In a carrier with one steered drive wheel, two of these lengthwise members hold the steering plate down, because the wheel pushes it upward. Each spans the 501 mm gap between a front and a middle frame tube. A 12 mm thick pad, 40 mm wide, lies on top of it. Two M12 bolts pass through the pad, 74 and 318 mm from the front tube's face; in a hard stop under the static wheel load the rear one pulls up with 4.3 kN and the front one with 0.2, and their tips come 3 mm out below the pad. The drive unit turns underneath, which leaves 70 mm of height and 70 mm of width. We make 160 a year.

Pulls of 4.3 and 0.2 kN on a 501 mm span give the largest moment at the rear bolt: 2.76 kN x 183 mm = 505 N m. A 60 x 60 x 4 mm box tube in S235 fits the room with 10 mm to spare, and is wide enough for a weld along both sides of the 40 mm pad.

The bolts hold in the pad, so the tube needs no thread. It only has to make way for their tips, and gets two 16 mm holes in its top wall, which leave 2 mm all round an M12 bolt. The lower wall stays whole. At the rear hole the section modulus is about 11,800 mm³ and the stress 43 MPa. Both ends are sawn square to butt against the frame tubes.

The model, in FreeCAD:

```python
"""Bearer."""

import FreeCAD as App
import Part
from FreeCAD import Vector

TUBE_WALL = 4
TUBE_CORNER = 8
CROSS = (40, 100)
END_TUBE_Y = 34
CROSS_Y = (575, 1195)
RAIL_START = END_TUBE_Y + CROSS[0] / 2
BEARER = (60, 60)
BEARER_X = 205
STEER_Y = 250
STEER_PLATE_BOLTS = [(x * BEARER_X, y * 122) for x in (-1, 1) for y in (-1, 1)]


def rounded_bar(width, height, length, corner):
    """Solid bar along Y with rounded long edges, centred on the origin."""
    bar = Part.makeBox(width, length, height, Vector(-width / 2, -length / 2, -height / 2))
    return bar.makeFillet(corner, [e for e in bar.Edges if e.BoundBox.YLength > length / 2])


def box_tube(size, length, wall=TUBE_WALL, corner=TUBE_CORNER):
    """Hollow section, centred on the origin."""
    outer = rounded_bar(size[0], size[1], length, corner)
    inner = rounded_bar(size[0] - 2 * wall, size[1] - 2 * wall, length, corner - wall)
    return outer.cut(inner)


BEARER_Y = (RAIL_START, CROSS_Y[0] - CROSS[0] / 2)

bearer = box_tube(BEARER, BEARER_Y[1] - BEARER_Y[0])
for _, y in STEER_PLATE_BOLTS[:2]:
    # room for the bolts' tips
    base = Vector(0, STEER_Y + y - sum(BEARER_Y) / 2, BEARER[1] / 2 - 2 * TUBE_WALL)
    bearer = bearer.cut(Part.makeCylinder(16 / 2, 3 * TUBE_WALL, base))

result = bearer
Part.show(result)
```
